- Lifts one corner of a 126 g quadcopter, turning clockwise seen from above.
- Thrust: 34 g at about 4,100 rpm; about 50 g near 4,950 rpm, with 6.3 mN·m. Design load 0.55 N.
- Datum: rotor axis, heights from the body's seam.
- Sits on a stem whose top is at z = 30.3. There it is 4.7 mm round with two flats 4.0 mm apart; every side widens downward by 0.6°. A collar below the stem ends at z = 16.7.
- Held by a 2 × 6 mm thread-forming screw from above, head 3.8 mm across, which must reach at least 4 mm into the stem.
- A motor cap stands beside it, up to z = 22 and out to 23 mm from the axis, with a round way 8 mm across for the hub.
- Neighbouring rotor axes are 160 mm away.
- It will hit walls and furniture.
- 200,000 a year.

Large and slow saves power, so I take 150 mm, which leaves 10 mm between neighbouring discs. Polypropylene bends when it hits something, and moulding gives the twist for nothing.

The blade is about 22 mm wide at 23 mm radius and narrows to 10 mm at the rounded tip. Its angle falls from 22° to about 9°, because the tip moves faster. Thickness runs from 1.3 to 0.8 mm. Half of 0.55 N acting about 49 mm beyond the hub gives 13 N·mm on a section of 14 × 1.25 mm, or about 4 MPa there.

The hub is 7.2 mm across at its foot and 17.5 mm long, so it clears the way beside the cap. Its socket copies the stem with 0.04 mm of play, and the flats take the torque. The screw's head sits in a well 3.5 mm deep, on a 1.2 mm floor, which leaves 4.8 mm of the screw in the stem.

CAD program (CadQuery, mm):

```python
"""Clockwise propeller."""

from math import pi, radians, sin, sqrt, tan
import cadquery as cq

DRAFT = 1.5
CORE_DRAFT = 0.6
SLEEVE_D = 4.7
SLEEVE_FLATS = 4
PROP_TOP, PROP_R, CONING = 35, 75, 2.5
ROOT_HALF, TIP_HALF, CORNER_R, CORNER_Y = 7.2, 5.2, 23, 16.3  # the trailing edge's corner
ROOT_ANGLE, TIP_ANGLE, ROOT_T, TIP_T = 22, 11, 1.3, 0.8
HUB_D, HUB_L, SCREW_WELL_D, SCREW_WELL, HUB_FLOOR = 7.2, 17.5, 5, 3.5, 1.2
HUB_HOLE, HUB_PLAY = 2.2, 0.04  # the socket's taper centres the propeller on its sleeve
SLEEVE_TOP = PROP_TOP - SCREW_WELL - HUB_FLOOR


def post(d, tip, root, draft=CORE_DRAFT):
    """A drafted round post or hole along z: d across at the height tip, wider toward the height root."""
    height = root - tip
    return cq.Solid.makeCone(d / 2, d / 2 + height * tan(radians(draft)), height, cq.Vector(0, 0, tip))


def keyed_stem(play, foot):
    """The sleeve's stem with its two flats, or with play the propeller's socket for it."""
    ends = []
    for z in (SLEEVE_TOP, foot):
        more = play + 2 * (SLEEVE_TOP - z) * tan(radians(CORE_DRAFT))
        r, x = (SLEEVE_D + more) / 2, (SLEEVE_FLATS + more) / 2
        y = sqrt(r**2 - x**2)
        end = (
            cq.Workplane("XY", origin=(0, 0, z))
            .moveTo(x, -y)
            .lineTo(x, y)
            .threePointArc((0, r), (-x, y))
            .lineTo(-x, -y)
            .threePointArc((0, -r), (x, -y))
            .close()
        )
        ends.append(end.val())
    return cq.Solid.makeLoft(ends, True)


def blade_sheet(sense, half_width, reach):
    """The twisted, cambered sheet of both blades."""
    sections = []
    for x in (reach * i / 16 for i in range(-16, 17)):
        r, trailing = abs(x), -sense if x > 0 else sense
        ease = min(max((r - HUB_D / 2) / (CORNER_R - HUB_D / 2), 0), 1)
        span = (r - CORNER_R) / (PROP_R - CORNER_R)
        slope = tan(radians(ROOT_ANGLE + (TIP_ANGLE - ROOT_ANGLE) * span)) * sin(ease * pi / 2) ** 2
        thick = TIP_T + (ROOT_T - TIP_T) * (1 - r / PROP_R) ** 2
        chords = [(y, trailing * y + ROOT_HALF) for y in (-half_width, 0, half_width)]
        camber = [
            cq.Vector(x, y, PROP_TOP + CONING * (r / PROP_R) ** 2 - slope * c * (0.6 + 0.4 * c / (ROOT_HALF + CORNER_Y)))
            for y, c in chords
        ]
        under = [p - cq.Vector(0, 0, thick) for p in camber]
        upper, lower = (cq.Edge.makeSpline(points, parameters=[0, 1, 2]) for points in (camber, under))
        sections.append(
            cq.Wire.assembleEdges(
                [upper, cq.Edge.makeLine(camber[-1], under[-1]), lower, cq.Edge.makeLine(under[0], camber[0])]
            )
        )
    return cq.Solid.makeLoft(sections)


sense = -1

blade = [(HUB_D, ROOT_HALF), (CORNER_R, CORNER_Y), (PROP_R, TIP_HALF), (PROP_R, -TIP_HALF)]
hub_foot = PROP_TOP - HUB_L

plan = (
    cq.Workplane("XY", origin=(0, 0, hub_foot))
    .polyline([(end * x, -sense * end * y) for end in (1, -1) for x, y in blade])
    .close()
    .extrude(HUB_L + 2 * CONING)
)
plan = plan.edges("|Z").filter(lambda e: abs(e.Center().x) > CORNER_R + 1).fillet(TIP_HALF - 0.4)
plan = plan.edges("|Z").filter(lambda e: abs(e.Center().x) < CORNER_R + 1).fillet(12)

result = (
    plan.intersect(cq.Workplane(obj=blade_sheet(sense, CORNER_Y + 1, PROP_R + 1)))
    .union(cq.Workplane(obj=post(HUB_D, hub_foot, PROP_TOP - ROOT_T / 2)))
    .cut(cq.Workplane(obj=post(SCREW_WELL_D, PROP_TOP - SCREW_WELL, PROP_TOP + 1, DRAFT)))
    .cut(cq.Workplane("XY", origin=(0, 0, SLEEVE_TOP)).circle(HUB_HOLE / 2).extrude(HUB_FLOOR))
    .cut(cq.Workplane(obj=keyed_stem(HUB_PLAY, hub_foot)))
    .cut(cq.Workplane(obj=cq.Solid.makeCone(SLEEVE_D / 2 + 0.5, SLEEVE_FLATS / 2, 0.8, cq.Vector(0, 0, hub_foot))))
)
```
